- Covers the battery opening in the side of a stable robot and keeps the battery's slide-out tray from moving outward.
- Measured from the opening's centre, y along the robot and z up: the opening is 178 × 141, in a steel plate with M5 threads at y ±97, z −56, 0 and 56.
- The tray's upright lip lies against the inside, with M5 threads at y ±40, z −46.
- A foam seal, 3 thick when free, is squeezed to 2 round the opening.
- It comes out sideways between two tyres, 220 apart at the narrowest.
- A sideways knock of 2 g on 10 kg of battery and tray pushes outward with 200 N.
- Splashes, dust and damp. The edge drum takes pieces up to 300 long.
- Needed: 10 a year.

A flat cover is enough, so this is 2 mm DC01, cut by laser. At 208 mm wide it passes the tyres with 6 mm to spare on each side, and it overlaps the opening by 15 mm at the sides and 7 mm above and below for the seal.

Two extra holes take the screws of the tray's lip, so the cover is also the tray's outer stop. The knock puts 100 N on each, 57 mm from the nearest row of side screws: 5.7 Nm. If only half the cover's height works, that is 5,700 / (77 × 2² / 6) = 111 MPa, which the sheet bears without staying bent.

Six side screws press the foam, hardest at the sides. Above and below, the sheet spans 194 mm between screws. If the foam pushes back with 0.04 MPa on its 7 mm strip, or 0.28 N/mm, half the cover's height bows by 5 × 0.28 × 194⁴ / (384 × 210,000 × 51) = 0.5 mm. That leaves about half of the 1 mm squeeze in the middle, which still keeps splashes out. The piece fits the drum, so it is tumbled to take off the sharp edges, then powder coated against the damp.

The part in build123d (millimetres):

```python
"""Hatch.

x = 0 is the inner face, on the seal, and x points outward. y runs from the robot's nose and z from the floor: the opening's centre is at y = 390, z = 162.5.
"""

from build123d import *

CLEAR = {3: 3.4, 4: 4.5, 5: 5.5, 6: 6.6, 8: 9}  # ISO 273 medium
FLOOR = 85
BELLY_T = 1.5
BELLY = FLOOR + BELLY_T
HATCH_T = 2
BATTERY_AT = (20, 390)
RUNNER = (20, 10)
TRAY_Z = BELLY + RUNNER[1]
TRAY_LIP_HOLES = [(BATTERY_AT[1] + y, TRAY_Z + 20) for y in (-40, 40)]
HATCH_AT = (BATTERY_AT[1], 162.5)
HATCH = (208, 155)
HATCH_HOLES = [(HATCH_AT[0] + y, HATCH_AT[1] + z) for y in (-97, 97) for z in (-56, 0, 56)]
ADD = Mode.ADD
CUT = Mode.SUBTRACT
CENTRE = [(0, 0)]


def across(axis, at):
    """The sketch plane square to an axis: (y, z) across X, (x, z) across Y, (x, y) across Z."""
    return {"X": Plane.YZ.offset(at), "Y": Plane.XZ.offset(-at), "Z": Plane.XY.offset(at)}[axis]


def point(axis, spot, at):
    return across(axis, at).from_local_coords(tuple(spot))


def push(sketch, axis, span, mode=ADD):
    extrude(sketch.sketch, amount=span[1] - span[0], dir=point(axis, (0, 0), 1), mode=mode)


def rod(d, span, spots=CENTRE, axis="Z", mode=ADD):
    with BuildSketch(across(axis, span[0])) as sketch, Locations(*spots):
        Circle(d / 2)
    push(sketch, axis, span, mode)


def holes(d, span, spots=CENTRE, axis="Z"):
    rod(d, span, spots, axis, CUT)


def pad(size, span, spots=CENTRE, axis="Z", r=0, mode=ADD):
    with BuildSketch(across(axis, span[0])) as sketch, Locations(*spots):
        if 2 * r >= min(size):
            SlotOverall(max(size), min(size), rotation=90 * (size[1] > size[0]))
        elif r:
            RectangleRounded(*size, r)
        else:
            Rectangle(*size)
    push(sketch, axis, span, mode)


with BuildPart() as hatch:
    pad(HATCH, (0, HATCH_T), [HATCH_AT], "X", 6)
    holes(CLEAR[5], (0, HATCH_T), [*HATCH_HOLES, *TRAY_LIP_HOLES], "X")

result = hatch.part
```
